A filming camera on a small drone tilts on a hinge that is clamped by hand. Design the screw that clamps it.

- The hinge is a stack of plastic lugs, 26 mm between its outer faces, with a 5.3 mm hole through it.
- At the far end an M5 threaded insert, 6 mm long, sits flush with the outer face.
- The near face is a round boss 14 mm across.
- About 60 N of clamping holds the camera in a knock. It must be reached with bare fingers, without tools.
- The lugs close by less than 1 mm as they are clamped.
- The stud may stand out by less than 1 mm at the far side.
- Room: 9 mm round the axis, since the hinge's foot lies below. The camera overhead reaches 31 mm past the near face; stay within that.
- A separate lid can close any hollow.
- Every gram counts in flight. 300 a year.

Sixty newtons on an M5 thread takes roughly 0.2 x 5 x 60 = 60 N mm, which two fingers give easily on a 15 mm knob. That diameter also stays inside the 9 mm of room. The knob is 20 mm long, so fingers reach it under the camera.

Knob and stud are turned as one piece from 6061 bar, so no joint can work loose. The stud is 26 mm long and ends flush with the far face until the lugs close. Its last 8 mm are threaded: 6 mm fill the insert, and 2 mm allow for the lugs closing.

Only an 11 mm face bears on the boss. The rest stands 0.5 mm back, so the knurled rim doesn't scrape the plastic.

A solid knob would be mostly dead weight. A 13 mm bore, 18 mm deep, takes out about 6.4 g and leaves a 1 mm wall and a 2 mm floor. A step of 13.6 mm diameter at the mouth seats the lid.

The part in CadQuery (millimetres):

```python
"""Thumb knob. A knurled cup in one piece with its stud, whose end is threaded M5; it bears on z = 0."""

import cadquery as cq

KNOB_D, KNOB_L = 15, 20
KNOB_BORE, KNOB_FLOOR, LID_D, LID_T = 13, 2, 13.6, 0.8  # hollow, and closed by a lid
KNOB_FACE_D, KNOB_GAP = 11, 0.5  # the face that bears on the lug
STUD_D = 5
STUD_L = 26

knob = (
    cq.Workplane("XY", origin=(0, 0, KNOB_GAP))
    .circle(KNOB_D / 2)
    .extrude(KNOB_L - KNOB_GAP)
    .edges("%CIRCLE")
    .chamfer(0.3)
    .faces("<Z")
    .workplane()
    .circle(KNOB_FACE_D / 2)
    .extrude(KNOB_GAP)
    .faces("<Z")
    .workplane()
    .circle(STUD_D / 2)
    .extrude(STUD_L)
    .faces("<Z")
    .edges()
    .chamfer(0.6)
    .faces(">Z")
    .workplane(origin=(0, 0, KNOB_L))
    .cboreHole(KNOB_BORE, LID_D, LID_T, KNOB_L - KNOB_FLOOR)
)

result = knob
```
